Between the seat column of a gait trainer and a moving foot bar, the front of the housing is open. This part closes that opening so that a child's wrist cannot pass.

Datum: the midpoint between two M4 threads in the front edge of an upright aluminium plate, 10 mm thick.

- The threads lie 41 mm above and below the datum, on the plate's centreline, and are 12 mm deep.
- Inward, the column's side is flush with the plate's inner face, 5 mm from the centreline.
- Outward, the bar's near face runs 18 mm from the centreline. Leave 2 to 4 mm.
- The deck is 101 mm below and a steel shelf 99 mm above. Gaps there stay under 8 mm.
- Each trainer has a left and a right opening, mirror images of each other; one piece should serve both.
- It bears a hand's push, indoors. 600 a year.

A plain bar does this, sawn from ABS and drilled in a jig.

Across, it starts flush with the plate's inner face, where the column closes the rest, and is 20 mm wide. That puts its outer side 15 mm from the screw line and leaves 3 mm to the bar. It is 190 mm long, so 6 mm stay open at the deck and 4 mm under the shelf.

The plate offers only its 10 mm edge, so the screws come from the front, through the strip's full depth of 15 mm. An M4 × 25 then has 10 mm in the plate's thread. The two holes are 4.5 mm clearance holes, so the strip can be shifted slightly to even out the gap.

They lie 41 mm above and below the middle of the strip. Turned end for end, the same piece fits the other side.

CAD program (FreeCAD, mm):

```python
"""Inner slot strip. Walls the housing's front between the column and the foot bar, so that no wrist passes. Midway between its screws and at half its depth, so 7.5 ahead of the datum on the plate's edge, with X forward and Y outward; turned end for end for the other side."""

import FreeCAD as App
import Part
from FreeCAD import Vector

X = Vector(1, 0, 0)
CLEAR = {3: 3.4, 4: 4.5, 5: 5.5, 6: 6.6, 8: 9}  # ISO 273 medium
PLATE_T = 10
STRIP_T = 15
STRIP_Z = (66, 256)
INNER_STRIP_W = 20
INNER_STRIP_SCREWS = (120, 202)


def drill(shape, points, way, d, depth):
    """Holes from the points along way."""
    return shape.cut([Part.makeCylinder(d / 2, depth, p, way) for p in points])


length = STRIP_Z[1] - STRIP_Z[0]
strip = Part.makeBox(STRIP_T, INNER_STRIP_W, length, Vector(-STRIP_T / 2, -PLATE_T / 2, -length / 2))
strip = drill(strip, [Vector(STRIP_T / 2, 0, z - sum(STRIP_Z) / 2) for z in INNER_STRIP_SCREWS], -X, CLEAR[4], STRIP_T)

result = strip
Part.show(result)
```
